Shaft for a servo motor: 2,500 rpm, 18 N m at peak, 5,000 a year. All stations are from the motor's mounting face, positive to the rear.

- Output end: 22 mm, standing out 57 mm, with a standard 6 mm keyway. A clamping hub grips it.
- Lip seal for 25 mm, from -4.5 to 2.5 mm, pushed on from the front.
- Front bearing, bore 25, from 6 to 21 mm; it fixes the shaft along the axis.
- Rotor core, bore 32, from 30 to 80 mm, with a 3 mm plate at each end. A tab 3.9 mm wide and 1.7 mm high in its bore sets its angle.
- Rear bearing, bore 20, from 107 to 121 mm.
- A 16 mm hole in the rear cover, up to 127 mm.
- Encoder, bore 9, from 133 to 155 mm, with a flat 4 mm off the axis from 140 mm on, in line with the tab. An M4 screw holds it from the end.

Stress does not set the sizes here: 18 N m on 22 mm is 8.6 MPa before the keyway. The bores fix the diameters, so plain C45 is turned, then ground on its seats.

The largest step, a 38 mm collar ending at 27 mm, is the stop for the core. From there every diameter falls toward the rear, so plates, core, bearing and encoder all slide on from that end. The core's seat is 32.06 mm for a press fit. Its 4 mm keyway is open to the rear, so the tab can enter, and lies in line with the encoder's flat.

The front bearing sits between a 31 mm shoulder and a circlip groove. The seal's track is hardened and 24.9 mm across, 0.1 mm under the bearing seat, so the bearing passes without scoring it. A 20° cone opens the lip. The 13 mm neck clears the rear cover by 1.5 mm.

CAD program (build123d, mm):

```python
"""Motor shaft."""

from math import radians, tan
from build123d import *

SHRINK = 0.06
BEARING_FIT = 0.01
TRACK_RELIEF, LEAD_ANGLE, LEAD_START = 0.1, 20, {25: 22.5, 30: 27.3}  # DIN 3760: a seal's track (h11) lies under the bearing's seat, and begins with a cone
PITCH = {3: 0.5, 4: 0.7, 5: 0.8, 6: 1, 8: 1.25}
MAIN_BEARING, REAR_BEARING = (25, 52, 15), (20, 47, 14)  # 6205, 6204
MOTOR_SEAL = (25, 40, 7)
CLIP_25 = (23.9, 30, 1.2)  # DIN 471: groove, outside, thickness
CLIP_PLAY = 0.1
FRAME = 130
PILOT_H = 5
SHAFT_D, SHAFT_OUT = 22, 57
KEY_W, KEY_DEPTH = 6, 3.5  # DIN 6885
X_FRONT_BEARING = 6
X_REAR_BEARING = 107
X_STACK, SHEET, SHEETS = 30, 0.5, 100
STACK_L = SHEET * SHEETS
CORE_BORE = 32
BALANCE_T = 3
TAB_W, TAB_DEPTH = 4, 2
ENCODER_BORE = 9
X_HUB_SEAT = 133
X_SHAFT_END = 155
X_FLAT = 140
FLAT_UP = 4
MOTOR_KEY_L = 40
X_MOTOR_KEY = -32


def stepped(start, steps, side=1, edge=0.5):
    """Points (radius, z) of a turned surface from its steps (diameter, end): side 1 a shaft, -1 a bore. Outside corners are chamfered."""
    points = []
    for k, (d, end) in enumerate(steps):
        for z, way, other in ((start, 1, k - 1), (end, -1, k + 1)):
            rise = side * (d - steps[other][0]) / 2 if 0 <= other < len(steps) else 1e3
            c = min(edge, 0.6 * rise, 0.4 * (end - start))
            points += [(d / 2 - side * c, z), (d / 2, z + way * c)][::way] if c and rise > TRACK_RELIEF else [(d / 2, z)]
        start = end
    return points


def led_in(points, seal, way):
    """A shaft's points with the cone that opens a lip seal in place of the chamfer of its track; the seal slides on toward way."""
    r, start = (seal[0] - TRACK_RELIEF) / 2, LEAD_START[seal[0]] / 2
    points = points[::way]
    k = next(k for k, p in enumerate(points) if p[0] == r)
    z = points[k - 1][1]
    return (points[:k - 1] + [(start, z), (r, z + way * (r - start) / tan(radians(LEAD_ANGLE)))] + points[k + 1:])[::way]


def section(outside, inside=None):
    """The half section between two lines of points (radius, z), or between one and the axis."""
    inside = inside or [(0, outside[0][1]), (0, outside[-1][1])]
    with BuildSketch(Plane.XZ) as half:
        with BuildLine():
            Polyline(*outside, *inside[::-1], close=True)
        make_face()
    return half.sketch


def band(d1, d2, z, width):
    """The half section of a plain ring or groove."""
    return section([(max(d1, d2) / 2, z), (max(d1, d2) / 2, z + width)], [(min(d1, d2) / 2, z), (min(d1, d2) / 2, z + width)])


def blind(d, thread):
    """Depth of the tap drill for a full thread of that length."""
    return thread + 3 * PITCH[d]


def bore_of(d, depth, drill=None, drilled=None):
    """A blind hole down from z = 0, with the 140 degree point of its drill; a tapped one shows its major diameter."""
    drill, drilled = drill or d, drilled or depth
    wall = [(d / 2, 0), (d / 2, -depth)] + ([(drill / 2, -depth), (drill / 2, -drilled)] if drilled > depth else [])
    with BuildPart() as hole:
        revolve(section(wall, [(0, 0), (0, -drilled - drill / 2 * tan(radians(20)))]), Axis.Z)
    return hole.part


def tapped(d, thread):
    return bore_of(d, thread, d - PITCH[d], blind(d, thread))


SHAFT_STEPS = [
    (SHAFT_D - 0.02, -PILOT_H - 3),
    (MOTOR_SEAL[0] - TRACK_RELIEF, X_FRONT_BEARING - CLIP_25[2] / 2),
    (MAIN_BEARING[0] + BEARING_FIT, X_FRONT_BEARING + MAIN_BEARING[2]),
    (31, X_STACK - BALANCE_T - 3),
    (38, X_STACK - BALANCE_T),
    (CORE_BORE + SHRINK, X_STACK + STACK_L + BALANCE_T + 1),
    (26, X_REAR_BEARING),
    (REAR_BEARING[0] + BEARING_FIT, X_REAR_BEARING + REAR_BEARING[2] + 0.5),
    (13, X_HUB_SEAT),
    (ENCODER_BORE - 0.02, X_SHAFT_END),
]
SHAFT_GROOVE = (CLIP_25[0], X_FRONT_BEARING - CLIP_25[2] - CLIP_PLAY, CLIP_25[2] + CLIP_PLAY)
SHAFT_OUTSIDE = led_in(stepped(-SHAFT_OUT, SHAFT_STEPS), MOTOR_SEAL, 1)
SHAFT_THREAD, TIP_THREAD = 9, 14
TAB_WAY_L, X_TAB_WAY = STACK_L + 10, X_STACK + STACK_L / 2 + 2.5


def keyway(d, z, length, width=KEY_W, depth=KEY_DEPTH):
    """The outline of a keyway, on its floor, on top of a shaft."""
    with BuildSketch(Plane((0, d / 2 - depth, z), x_dir=(0, 0, 1), z_dir=(0, 1, 0))) as outline:
        SlotOverall(length, width)
    return outline.sketch


with BuildPart() as shaft:
    revolve(section(SHAFT_OUTSIDE), Axis.Z)
    revolve(band(FRAME, *SHAFT_GROOVE), Axis.Z, mode=Mode.SUBTRACT)
    extrude(keyway(SHAFT_D, X_MOTOR_KEY, MOTOR_KEY_L), KEY_W, mode=Mode.SUBTRACT)  # left empty in a clamping hub
    extrude(keyway(CORE_BORE, X_TAB_WAY, TAB_WAY_L, TAB_W, TAB_DEPTH), TAB_W, mode=Mode.SUBTRACT)  # clocks the core, in line with the encoder's flat
    with Locations((0, FLAT_UP, X_FLAT)):
        Box(ENCODER_BORE, ENCODER_BORE, X_SHAFT_END - X_FLAT, align=(Align.CENTER, Align.MIN, Align.MIN), mode=Mode.SUBTRACT)
    with Locations((0, 0, X_SHAFT_END)):
        add(tapped(4, SHAFT_THREAD), mode=Mode.SUBTRACT)
    with Locations(Pos(0, 0, -SHAFT_OUT) * Rot(180, 0, 0)):
        add(tapped(6, TIP_THREAD), mode=Mode.SUBTRACT)

result = shaft.part
```
